Cables pass through the middle of two robot joints, inside a hollow shaft that spins at up to 3,000 rpm. Design the tube that keeps them off it. The shaft's bore is 31 mm and the bundle is up to 25 mm across. One end of the tube sits against a lip in a 30 H7 socket, which is 7.7 mm deep in one joint and 15.7 mm in the other.

Measured from that lip, a small bearing with a 30 mm bore steadies the tube at 76 to 80 mm in the first joint and 84 to 88 mm in the second. A grommet's floor lies at 94.5 and 102.5 mm. The tube takes only the rubbing of cables. One design must serve both joints; 600 are made a year.

Between a 25 mm bundle and a 31 mm spinning bore there is room for a thin wall and little else. I take 28 mm inside and 30 mm outside, which leaves 0.5 mm of air all round. Held at one end only, such a long tube could lean onto the shaft, so both ends have a fit.

The first 16 mm are 30.04 mm across and press into the socket, long enough for the deeper one. The rest is 29.98 mm and slides into the steady bearing. A length of 93 mm passes the bearing by 5 mm in the longer joint and still stops 1.5 mm short of the grommet's floor in the other.

Drawn 6063 tube, 32 × 2 mm, already has the 28 mm bore, so only the outside and the ends are turned. Small chamfers and tumbling take off edges that would cut insulation.

The part in build123d (millimetres):

```python
"""Large cable sleeve. The end that sits against the lip is at z = 0, and the tube runs from there to z = -93."""

from collections import namedtuple
from build123d import *

LEAD_IN = 0.5
SLIP = 0.02
Cap = namedtuple("Cap", "bearing outer width seal body plug press sleeve length head steady steady_outer overhang", defaults=[0] * 6)
LARGE_CAP = Cap(6707, 44, 5, 42, 50, 36, 0.06, 30, 93, 16, 6706, 37, 2.5)
SLEEVE_WALL = 1
SLEEVE_PRESS = 0.04
Input = namedtuple("Input", "shaft outer width bore collar seal spigot land end cam cam_press teeth pitch belt pulley_hub face plate cap set_screw key")
LARGE = Input(35, 47, 7, 31, 38, 50, 58, -11, -21, 14, 0.04, 32, 5, 12, 7, -29, 8, LARGE_CAP, 4, (2, 12, 1.2))  # 6807 bearing, HTD 5M
ORIGIN = ((0, 0),)


def polygon(points, plane=Plane.XY, z=0):
    return plane.offset(z) * Face(Wire.make_polygon(points))


def spin(profile, plane=Plane.XY, at=ORIGIN, mode=Mode.ADD):
    """Revolves a profile of (diameter, z)."""
    shape = Solid.revolve(polygon([(d / 2, z) for d, z in profile], Plane.XZ), 360, Axis.Z)
    add([plane.location * Pos(x, y) * shape for x, y in at], mode=mode)


def sleeve_profile(kit):
    cap, c = kit.cap, 0.3
    head, journal, hole, end = cap.sleeve + SLEEVE_PRESS, cap.sleeve - SLIP, cap.sleeve - 2 * SLEEVE_WALL, -cap.length
    return [(hole + 2 * c, 0), (head - 2 * c, 0), (head, -c), (head, -cap.head), (journal, -cap.head - LEAD_IN), (journal, end + c), (journal - 2 * c, end), (hole + 2 * c, end), (hole, end + c), (hole, -c)]


kit = LARGE

with BuildPart() as part:
    spin(sleeve_profile(kit))

result = part.part
```
